Coils wound straight onto a steel stator must not touch its end faces. One insulator covers each end, and also keeps the wire in place while it is wound. Datum: the stack's end face and axis.

- Stack: bore 80 mm, twelve teeth 10.5 mm wide. Slots have a 3 mm mouth and a flat floor 54 mm from the axis; the tooth tips' backs run from 41.2 mm out, 1.5 mm off the slot's centre line, to 42.5 mm out, 6 mm off.
- Slot liners, 0.25 mm thick, stand 3 mm out of the stack and must pass through.
- Each coil lies between 43 and 54.2 mm from the axis, and rises to 10.5 mm above the end face at its outer side.
- Housing bore at the rear end: 120 mm.
- Winding up to 155 °C, then varnished.
- Two per motor, 20,000 a year.

At 155 °C, under tight wire, the material must stay stiff; PPS with 40% glass does, and it moulds well in thin sections.

The base is a 3 mm plate, as high as the liners stand out, so wire passes from liner to plate without meeting iron. Its slots repeat the stack's, which lets the liners run through. The bore stands back 0.4 mm from the stack's, clear of the rotor's path, and the 116 mm outside leaves 2 mm to the housing.

Each tooth has two guards, 1.5 mm thick at the foot. The inner one is as wide as the tooth. The outer one is 21 mm wide, because the coil is thickest there. Both rise to 10.5 mm, level with the finished coil, and stand about 0.4 mm clear of it. They lean by 1 degree so that they leave the mould.

The part in CadQuery (millimetres):

```python
"""End insulator."""

import math
import cadquery as cq

SLOTS, STATOR_BORE, TOOTH_W, TOOTH_NECK, SLOT_BOTTOM, SLOT_MOUTH, TIP_T = 12, 80, 10.5, 42.6, 54, 3, 1.2
SLOT_R = 0.5
INSULATOR_T = 3
INSULATOR_D = 116
GUARD_H = 10.5
GUARD_T = 1.5
GUARD_GAP = 0.4
COIL_TO = 54.2


def slope(angle):
    return math.tan(math.radians(angle))


def turned(point, angle):
    c, s = math.cos(math.radians(angle)), math.sin(math.radians(angle))
    return (point[0] * c - point[1] * s, point[0] * s + point[1] * c)


def slot_cutter():
    """The slot on +x: mouth, back of the tooth's tip, flank and floor."""
    half = 180 / SLOTS
    neck = turned((TOOTH_NECK, -TOOTH_W / 2), half)
    corner = (SLOT_BOTTOM, neck[1] + (SLOT_BOTTOM - neck[0]) * slope(half))
    tip = STATOR_BORE / 2 + TIP_T
    side = [(STATOR_BORE / 2 - 2, SLOT_MOUTH / 2), (tip, SLOT_MOUTH / 2), neck, corner]
    return (
        cq.Workplane("XY")
        .polyline([*side, *[(x, -y) for x, y in side[::-1]]])
        .close()
        .extrude(INSULATOR_T)
        .edges("|Z")
        .filter(lambda e: e.Center().x > neck[0] - 0.01)
        .fillet(SLOT_R)
        .edges("|Z")
        .filter(lambda e: abs(e.Center().x - tip) < 0.01)
        .fillet(0.3)
    )


insulator = (
    cq.Workplane("XY")
    .circle(INSULATOR_D / 2)
    .circle(STATOR_BORE / 2 + 0.4)
    .extrude(INSULATOR_T)
)
slot = slot_cutter()
for k in range(SLOTS):
    insulator = insulator.cut(slot.rotate((0, 0, 0), (0, 0, 1), 360 * (k + 0.5) / SLOTS))

# guards inside and outside each coil
for x, w in ((TOOTH_NECK - GUARD_T - 0.1, TOOTH_W), (COIL_TO + GUARD_GAP, 2 * TOOTH_W)):
    guard = (
        cq.Workplane("XY", origin=(0, 0, INSULATOR_T))
        .center(x + GUARD_T / 2, 0)
        .rect(GUARD_T, w)
        .extrude(GUARD_H - INSULATOR_T, taper=1)
    )
    for k in range(SLOTS):
        insulator = insulator.union(guard.rotate((0, 0, 0), (0, 0, 1), 360 * k / SLOTS))

result = insulator
```
